A post on the frame of a 0.32 kg model crawler that holds the top of one front shock.

- Datum: x rearward from the post's middle, y outward from the car's centreline, z up.
- It mounts on a rail 2 mm thick: outer face at y 15.5, lower edge at z 37.2, upper edge at z 42.3. The rail has one M1.6 thread for the post, at x 0, z 39.7.
- The shock's ball is at x 6.3, y 19.4, z 59.2. Its stud lies along x, has an M1.6 thread and seats 2.7 mm from the ball's centre.
- The shock pushes almost straight up. The worst steady case is the whole car on one wheel, 3 N.
- A fender's slot leaves 3.2 mm ahead of x 0, up to z 55.4.
- 600 needed a year, one for each side.

With one screw to hold it, the post needs a second hold against turning and against the shock's upward push. A lip does both: it reaches 1.2 mm under the rail's lower edge with 0.1 mm of play. A 1.3 mm relief hole in the inside corner clears the rail's edge.

- It is milled from 6061-T6, since the lip, the lean and the thick head can't come from one flat sheet.
- The blade is 5.4 mm wide, which passes the fender's slot, and 2 mm thick at the rail. Above the rail it leans out to y 19.4.
- The 3 N load acts 6.3 mm behind the blade and about 3 mm outside it. Together these give some 4 MPa at the bend, so knocks matter more than the spring.
- The head is 7.2 mm long. This sets the ball at x 6.3 and gives the stud a thread right through. The piece is symmetrical and fits either side.

CAD program (build123d, mm):

```python
"""Front tower."""

from build123d import *

M16 = 1.6
M16_CLEAR = 1.8
RAIL_IN = 13.5
END_RAIL_T = 2
RAIL_OUT = RAIL_IN + END_RAIL_T
END_RAIL_BOTTOM = {"front": 37.2, "rear": 32.8}
END_RAIL_TOP = {"front": 42.3, "rear": 38}
TOWER_SCREW = {"front": (-63.1, 39.7), "rear": (60.9, 35.4)}
TOWER_EYES = {"front": [59.2], "rear": [53.3, 56]}
TOWER_T, TOWER_W, TOWER_HEAD_L, TOWER_HEAD_R, TOWER_EYE_Y, TOWER_LIP = 2, 5.4, 7.2, 1.8, 19.4, 1.2
TOWER_RELIEF_D, TOWER_RELIEF = 1.3, {end: (RAIL_OUT - 0.2, z + 0.1) for end, z in END_RAIL_BOTTOM.items()}  # clears the rail's edge
CUT = Mode.SUBTRACT


def across(x):
    """Sketch in y and z; extrudes toward +x."""
    return Plane.YZ.offset(x)


def side(y):
    """Sketch in x and z; extrudes toward -y."""
    return Plane.XZ.offset(-y)


def outline(*corners):
    """A sketch through corners (u, v), or (u, v, radius) where one is rounded."""
    if sum(a[0] * b[1] - a[1] * b[0] for a, b in zip(corners, corners[1:] + corners[:1])) < 0:
        corners = corners[::-1]
    with BuildSketch() as sketch:
        Polygon(*[c[:2] for c in corners], align=None)
        for c in corners:
            if len(c) > 2:
                fillet(sketch.vertices().sort_by_distance((c[0], c[1], 0))[0], c[2])
    return sketch.sketch


def circles(d, *centres):
    with BuildSketch() as sketch:
        with Locations(*centres or [(0, 0)]):
            Circle(d / 2)
    return sketch.sketch


def holes(plane, centres, d, depth):
    extrude(plane * circles(d, *centres), amount=depth, mode=CUT)


end = "front"

eyes, bend, face = TOWER_EYES[end], END_RAIL_TOP[end] + 1.5, RAIL_OUT + TOWER_T
hook = END_RAIL_BOTTOM[end] - 0.1
with BuildPart() as tower:
    extrude(Plane.YZ * outline((RAIL_OUT - TOWER_LIP, hook), (RAIL_OUT - TOWER_LIP, hook - 1.4), (face, hook - 1.4), (face, bend), (TOWER_EYE_Y + 0.6, eyes[0]),
                               (TOWER_EYE_Y - TOWER_HEAD_R + 0.1, eyes[0]), (RAIL_OUT, bend), (RAIL_OUT, hook)), amount=TOWER_W / 2, both=True)
    with BuildSketch(Plane.YZ):
        with Locations((TOWER_EYE_Y, (eyes[0] + eyes[-1]) / 2)):
            if len(eyes) > 1:
                SlotCenterToCenter(eyes[-1] - eyes[0], 2 * TOWER_HEAD_R, rotation=90)
            else:
                Circle(TOWER_HEAD_R)
    extrude(amount=TOWER_HEAD_L / 2, both=True)
    holes(across(-TOWER_HEAD_L / 2), [(TOWER_EYE_Y, z) for z in eyes], M16, TOWER_HEAD_L)
    holes(across(-TOWER_W / 2), [TOWER_RELIEF[end]], TOWER_RELIEF_D, TOWER_W)
    holes(side(face), [(0, TOWER_SCREW[end][1])], M16_CLEAR, TOWER_T)

result = tower.part
```
